- One of two lengthwise members under the deck of a small tracked carrier, beside the opening for its payload turntable.
- Datum: turntable axis; y rearward, x to the right from the centre line, in mm.
- Deck: 2 mm mild steel lying on top. It is flat from a crease at y −188 to a hatch opening at y 410.
- Two posts below, 40 long in y and 20 wide, centred at y −125 and 205, their outer faces at x 208. They end 20 under the deck.
- Cross members meet the inner side, x 168, at y −162 and 240.
- M6 nuts hang from the deck at x/y 184/−89, 184/23 and 180/142. They are 11 across, and their screws reach 6.4 below the deck.
- Load: 1,400 N down between the posts, from the payload on a bump.
- Dry, inside the hull. Quantity: 20 a year.

The beam fills the 20 mm between deck and posts and must be welded to both, so I use S235 box tube, 40 × 20 × 1.5 mm, laid flat. It is sawn to 590 mm. That runs from y −182 to 408, just inside the crease and the hatch opening.

Three 14 mm windows in the top wall let the deck's nuts and screw ends sink into the tube, with 1.5 mm round each nut. They sit 4, 4 and 8 mm inward of the beam's middle. The lower wall stays whole.

The middle window lies near the worst bending. With the load midway between posts 330 mm apart, the moment is 1,400 × 330 / 4 = 115 N m. The section left there has about 785 mm³, so the stress is about 147 MPa against a yield of 235, without counting the deck's help.

CAD program (CadQuery, mm):

```python
"""Right beam. The origin is the middle of its front end, at x 188, y -182 in the brief; here x points to the right, y up and z rearward."""

import cadquery as cq


def both(*half):
    """Points on the +x side, then their mirror images in reverse order."""
    return [*half, *[(-p[0], *p[1:]) for p in reversed(half) if p[0]]]


TUB_X = 208
TUBE_W, TUBE_H, TUBE_WALL, TUBE_R = 40, 20, 1.5, 3  # frame tube
BEAM_FRONT = -182
BEAM_LENGTH = 590
BEAM_X = TUB_X - TUBE_W / 2
NUT_WINDOW = 14  # in the beams, under the deck's clinch nuts
SURROUND_SCREWS = both((0, -160), (131, -165), (184, -89), (184, 23), (180, 142), (53, 245))


def rounded_bar(width, height, radius):
    return cq.Workplane("XY").rect(width, height).extrude(BEAM_LENGTH).edges("|Z").fillet(radius)


def nut_windows():
    """Across and along a beam: where the deck's clinch nuts stand."""
    return [(x - BEAM_X, y - BEAM_FRONT) for x, y in SURROUND_SCREWS if x > TUB_X - TUBE_W]


beam = rounded_bar(TUBE_W, TUBE_H, TUBE_R).cut(
    rounded_bar(TUBE_W - 2 * TUBE_WALL, TUBE_H - 2 * TUBE_WALL, TUBE_R - TUBE_WALL)
)
windows = cq.Workplane("XZ").pushPoints(nut_windows()).circle(NUT_WINDOW / 2).extrude(-TUBE_H)

result = beam.cut(windows)
```
